This gasket seals a replaceable HEPA filter against the sheet-steel case above it. Any leak here carries unfiltered air to the clean side. It is changed with the filter.

- Sealing faces: flat, parallel, and held 5 mm apart by four metal stops.
- The stops are 7.1 mm across and stand at (±225, ±242.5) mm from the filter's centre. The gasket must run inside them.
- The air opening is 458 mm square and must stay free.
- Two of the case's rims are only 1 mm thick, so the total closing force should stay under 650 N.
- Pressure difference: up to 200 Pa, without a break, at 0 to 40 °C.
- 2,000 a year, plus replacements.

With a fixed gap of 5 mm, the free thickness sets the squeeze. I choose soft closed-cell foam 8 mm thick, which gives up 3 mm, or 37.5%. That is enough to follow uneven rims and leaves spring-back for years of use.

The inside matches the 458 mm opening. The outside is 476 mm, so the edge lies at 238, and the stops begin at 239. The ring is therefore 9 mm wide. Its area is 476² - 458² = 16,800 mm², and at about 0.0315 N/mm² it pushes back with some 530 N, under the limit. A wider ring would push harder and bend the rims more.

It is die cut in one piece, so no joint can leak at the corners, and stuck to the filter's frame.

The model, in build123d:

```python
"""Filter gasket."""

from build123d import *

FILTER = 500
FRAME_W = 15
FRAME_LIP = 6
BAY = FILTER - 2 * FRAME_W  # inside the frame's webs
OUTLET = BAY - 2 * FRAME_LIP
FILTER_GASKET = (OUTLET + 18, OUTLET, 8)  # it runs inside the four stops


def gasket(outside, inside, thickness):
    with BuildPart() as foam:
        with BuildSketch():
            RectangleRounded(outside, outside, 1)
            RectangleRounded(inside, inside, 1, mode=Mode.SUBTRACT)
        extrude(amount=thickness)
    return foam.part


result = gasket(*FILTER_GASKET)
```
